In a two-mirror telescope the small mirror is held to its support by three M4 screws on a radius of 20 mm, 120 degrees apart. Its distance and tilt must be adjustable once, on the test bench, and then stay put through launch and years in orbit. A change of 0.1 mm in distance moves the focus by 0.9 mm, so hundredths count. The support's flat hub reaches from radius 8 to radius 30 about the mirror's axis, and the part facing it is flat over the same width. The mirror weighs 0.33 kg, and the part facing the hub, a baffle cup that the same screws clamp to the mirror's back, 0.13 kg; both see 10 g. Thirty-six are needed a year.

Adjusting screws could creep, so I put a plain washer round each screw, between the hub and the part facing it, and lap it to size. Taking the same off all three moves the focus; taking it off one tilts the mirror. On this circle one screw stands 30 mm from the line through the other two, so 0.02 mm gives 0.7 mrad.

The washer is 12 mm across with a 4.5 mm hole, and its blank is 1.2 mm thick. It covers radius 14 to 26, inside the flat hub. Three small seats define a plane without rocking. The telescope is drawn with a gap of 1 mm here, and lapping only thins: a blank of 1 mm would let the mirror go nearer its support, and never further from it. At 1.2 mm the blank leaves 0.2 mm, or 1.8 mm of focus, on the other side. Stainless 304 laps evenly and does not rust on the bench. The 45 N of mirror and cup at launch is nothing on 97 mm² each. Blanks are cut by laser from 1.2 mm sheet, tumbled to take off the burr, and passivated.

The model, in OpenSCAD:

```openscad
// Secondary shim.
// One round each screw, between the hub and the part facing it, lapped to size on the collimator. 0.1 off all three moves the focus by 0.9;
// 0.02 off one tilts out the coma of 0.09 between the mirrors' axes. stock is what a blank has over the drawn gap, for lapping

$fn = 96;

clear_4 = 4.5;  // clearance hole
shim_t = 1;  // the gap that the telescope is drawn with
eps = 0.01;

module ring(outer, bore, length) {
    difference() {
        cylinder(d = outer, h = length);
        translate([0, 0, -eps])
            cylinder(d = bore, h = length + 2 * eps);
    }
}

module secondary_shim(stock = 0) {
    ring(12, clear_4, shim_t + stock);
}

secondary_shim(stock = 0.2);  // the blank
```
